An oven door hangs on one upright pin, dropped in from above. The pin must turn with the door, so that wear happens in the steel block below and not in the aluminium lug.

Stack, downward from the seat in the lug:
- lug, 46 mm, with a slot 10 mm wide; above the seat is a pocket 12.2 mm wide and 2.5 mm deep;
- thrust washer, 1 mm, bore 10.1 mm;
- fixed steel block, 48 mm, reamed 10 mm.

Loads: the door weighs 3.8 kg with its centre 153 mm from the pin, and someone may lean on its free edge, 298 mm out, with 100 N.

The pin must not lift out in use, yet must come out for service. Dry indoor air, occasional oil. Quantity: 200 a year.

Leaning on the door gives 100 x 0.298 + 37 x 0.153 = 35.5 Nm where the pin leaves the block. In a 9.95 mm pin that is 367 MPa, beyond mild steel. 42CrMo4 hardened to 34 HRC carries it, and also resists wear in the block.

The pin is turned, hardened, then ground to 9.95 mm, which leaves 0.05 mm in the reamed bore and as much across the lug's slot. This play lets the door sag by 0.63 mm at its free edge, and the pin's bending under the door's weight adds 0.54 mm, so about 1.2 mm in all. Its head is 14 mm across and 2 mm high, with two flats 12 mm apart. They fit the lug's pocket and make the pin turn with the door.

The stack is 95 mm high. A groove at 95.3 mm takes a standard 10 mm circlip, so nothing binds and the pin still comes out upward. The tip is chamfered for dropping in, and the surface is blackened against rust.

The part in build123d (millimetres):

```python
"""Hinge pin, drawn upside down: z = 0 is the seat in the lug, and z runs down the stack to the tip."""

from build123d import *

EDGE = 0.5
LUG_SEAT = 23
BLOCK_H = 48
THRUST_T = 1
PIN_D = 9.95
PIN_L = 98
PIN_HEAD_D = 14
PIN_HEAD_AF = 12
PIN_HEAD_H = 2
CLIP_GROOVE_D, CLIP_GROOVE_W, CLIP_AT = 9.6, 1.1, 2 * LUG_SEAT + THRUST_T + BLOCK_H + 0.3  # DIN 471


def rod(d, z0, z1, mode=Mode.ADD):
    with Locations((0, 0, (z0 + z1) / 2)):
        Cylinder(d / 2, abs(z1 - z0), mode=mode)


def slab(w, h, z0, z1, mode=Mode.ADD):
    with Locations((0, 0, (z0 + z1) / 2)):
        Box(w, h, abs(z1 - z0), mode=mode)


with BuildPart() as pin:
    rod(PIN_HEAD_D, -PIN_HEAD_H, 0)
    slab(PIN_HEAD_AF, 2 * PIN_HEAD_D, -PIN_HEAD_H, 0, Mode.INTERSECT)
    rod(PIN_D, 0, CLIP_AT)
    rod(CLIP_GROOVE_D, 0, PIN_L)
    rod(PIN_D, CLIP_AT + CLIP_GROOVE_W, PIN_L)
    chamfer(pin.edges().sort_by(Axis.Z)[-1], EDGE)

result = pin.part
```
